The outer bearing of a cart's drive wheel sits in an iron housing whose outer end must be closed. Depths are measured from the housing's outer face, inward or outward.
- Housing bore 90 mm; tapped M8 holes, 18 mm deep, four on a 110 mm circle.
- The bearing's outer ring, 90 mm outside and 79 mm inside, has its face 11.4 mm inward. It must be free to slide 0.6 mm outward as the shaft grows, but no further.
- A lock nut 70 mm across turns inside, and the shaft's end stands 5 mm outward of the face.
- The space is packed with grease, which must stay in; floor dust must stay out.
- 120 needed each year.

The cover has to limit the bearing without clamping it. Its spigot therefore reaches 10.8 mm into the bore and stops 0.6 mm short of the outer ring. The spigot is 89.9 mm outside, an easy fit that centres the cover, and 80 mm inside, so it meets only the outer ring and clears the turning nut by 5 mm.

The shaft end projects past the housing, so the middle is raised: the floor inside lies 8 mm outward, which leaves 3 mm, and is 7 mm thick. The flange is 130 mm across and 10 mm thick, with four 9 mm holes for M8 screws.

It is turned from a sawn disc of C45, the holes are drilled in a jig, and the surface is blackened. A casting would need the same faces turned and a pattern besides.

The model, in FreeCAD:

```python
"""Blind cover."""

import math
import FreeCAD as App
import Part
from FreeCAD import Vector

roller_d = 90
roller_w = 23
seal_d = 80
housing_w = 50
housing_shoulder = -10
bearing_float = 0.6  # the outer bearing slides, the inner one locates
cover_d, cover_t, cover_pcd, cover_play = 130, 10, 110, 0.1
clear = {3: 3.2, 4: 4.5, 5: 5.5, 6: 6.6, 8: 9, 10: 11, 12: 13.5, 16: 17.5}


def circle_of(pcd, count=4, start=45):
    return [(pcd / 2 * math.cos(a := math.radians(start + 360 * k / count)), pcd / 2 * math.sin(a)) for k in range(count)]


def broken(corners):
    """Corners (diameter, z) or (diameter, z, chamfer) as points (radius, 0, z)."""
    points = [Vector(c[0] / 2, 0, c[1]) for c in corners]
    out = []
    for k, corner in enumerate(corners):
        here = points[k]
        if len(corner) == 2:
            out.append(here)
        else:
            out += [here + (other - here).normalize() * corner[2] for other in (points[k - 1], points[(k + 1) % len(points)])]
    return out


def half_section(corners):
    """The half section of a round piece, to be revolved about z."""
    points = broken(corners)
    return Part.Face(Part.makePolygon(points + points[:1]))


cover_screws = circle_of(cover_pcd, 4, 0)
cover_spigot = housing_w / 2 - housing_shoulder - roller_w
blind_spigot = cover_spigot - 2 * bearing_float
blind_cover_section = [(seal_d, -blind_spigot, 0.5), (roller_d - cover_play, -blind_spigot, 0.5), (roller_d - cover_play, 0), (cover_d, 0, 0.5),
                       (cover_d, cover_t, 1), (roller_d, cover_t), (roller_d, cover_t + 5, 2), (0, cover_t + 5), (0, cover_t - 2), (seal_d, cover_t - 2)]
cover_hole = clear[8]

cover = half_section(blind_cover_section).revolve(Vector(0, 0, 0), Vector(0, 0, 1), 360)
holes = [Part.makeCylinder(cover_hole / 2, cover_t + 2, Vector(x, y, -1)) for x, y in cover_screws]
cover = cover.cut(holes)

result = cover
Part.show(result)
```
